- The crank arm of a fishing reel, between the drive shaft and the knob.
- Datum: shaft axis and the arm's seat, z outward.
- Shaft: 8 mm with two flats 5 mm apart, up to z = 3.3, then a thread. A nut, 10 mm across flats, clamps the arm. The nut's retainer needs an M3 thread 9.7 mm from the axis, on the line to the knob.
- Knob: a spindle with a 6 mm shank, riveted at the back. The hand's force acts about 50 mm outboard of the arm.
- A star wheel of radius 34 turns beneath: its hub reaches z = -1 and its rim z = -3.5, and it can move out by 1 mm. Beyond it the knob should sit closer to the reel.
- Steady winding takes 2.62 N m, with no more than 40 N at the hand. The peak is 9.2 N m.
- Salt spray, knocks; 12,000 a year.

At 40 N the arm must be at least 66 mm long. I take 78 mm, which needs 34 N. The peak is then 9.16 / 0.078 = 117 N.

The arm is blanked from 4 mm 6061-T6, bent, milled and anodised. Between about 29 and 51 mm from the axis it drops by 6.5 mm, past the star's rim, which brings the knob nearer to the reel. The inside bend radius is 16 mm, four times the thickness, because tempered plate cracks in tight bends.

It tapers from a hub of radius 11.5 to an end of radius 6.5. Two slots save weight. At the inner one, bending in the arm's plane gives only about 26 MPa.

Twisting is harder: 117 N × 52 mm = 6.1 N m. The flats are also small for 9.2 N m in aluminium, so the nut's clamping must share it. Both are to be proof tested.

CAD program (CadQuery, mm):

```python
"""Arm."""

from math import acos, atan2, cos, degrees, radians, sin, tan
import cadquery as cq


def polar(r, angle, about=(0, 0)):
    return about[0] + r * cos(radians(angle)), about[1] + r * sin(radians(angle))


shaft_d = 8
arm_flats = 5
crank = 78
arm_t = 4
arm_hub_r = 11.5
arm_end_r = 6.5
arm_edge = 1
arm_tail, arm_bends, arm_drop, arm_slots = 3, (32, 47), 6.5, [(22.5, 14, 6), (58, 15, 4)]  # a slot's centre, length, width
arm_bend_r = 4 * arm_t  # tempered plate takes a wide bend
lock_r = 9.7
spindle_d = 6


def taper_slot(r0, r1, length):
    """Two circles on the X axis and the tangents between them."""
    lean = degrees(acos((r0 - r1) / length))
    return (
        cq.Workplane("XY", origin=(-arm_tail, 0, 0))
        .moveTo(*polar(r0, lean))
        .threePointArc((-r0, 0), polar(r0, -lean))
        .lineTo(*polar(r1, -lean, (length, 0)))
        .threePointArc((length + r1, 0), polar(r1, lean, (length, 0)))
        .close()
    )


def flatted(d, flats):
    return (
        cq.Workplane("XY")
        .circle(d / 2)
        .extrude(2 * arm_t, both=True)
        .intersect(cq.Workplane("XY").box(2 * d, flats, 4 * arm_t))
    )


arm_slope = degrees(atan2(arm_drop, arm_bends[1] - arm_bends[0]))


def arm_side():
    (x0, x1), lean, start, end = arm_bends, arm_t * tan(radians(arm_slope / 2)), -2 * arm_hub_r, crank + 2 * arm_end_r
    side = (
        cq.Workplane("XZ")
        .polyline([(start, 0), (x0, 0), (x1, -arm_drop), (end, -arm_drop), (end, arm_t - arm_drop),
                   (x1 + lean, arm_t - arm_drop), (x0 + lean, arm_t), (start, arm_t)])
        .close()
        .extrude(2 * arm_hub_r, both=True)
    )
    for x, z, r in [(x0, 0, arm_bend_r), (x1, -arm_drop, arm_bend_r + arm_t),
                    (x1 + lean, arm_t - arm_drop, arm_bend_r), (x0 + lean, arm_t, arm_bend_r + arm_t)]:
        side = side.edges(cq.selectors.NearestToPointSelector((x, 0, z))).fillet(r)
    return side


plan = taper_slot(arm_hub_r, arm_end_r, arm_tail + crank).extrude(2 * arm_drop, both=True)
arm = arm_side().intersect(plan)

# the top's rim, without the lines across the bends
arm = arm.faces().filter(lambda f: f.normalAt().z > 0.5).edges("not |Y").fillet(arm_edge)

arm = arm.cut(flatted(shaft_d + 0.15, arm_flats + 0.15))
above = cq.Workplane("XY", origin=(0, 0, arm_t))
for x, length, width in arm_slots:
    arm = arm.copyWorkplane(above).pushPoints([(x, 0)]).slot2D(length, width).cutBlind(-4 * arm_t)
arm = arm.copyWorkplane(above).pushPoints([(lock_r, 0)]).hole(3)
arm = arm.copyWorkplane(above).pushPoints([(crank, 0)]).hole(spindle_d)

result = arm
```
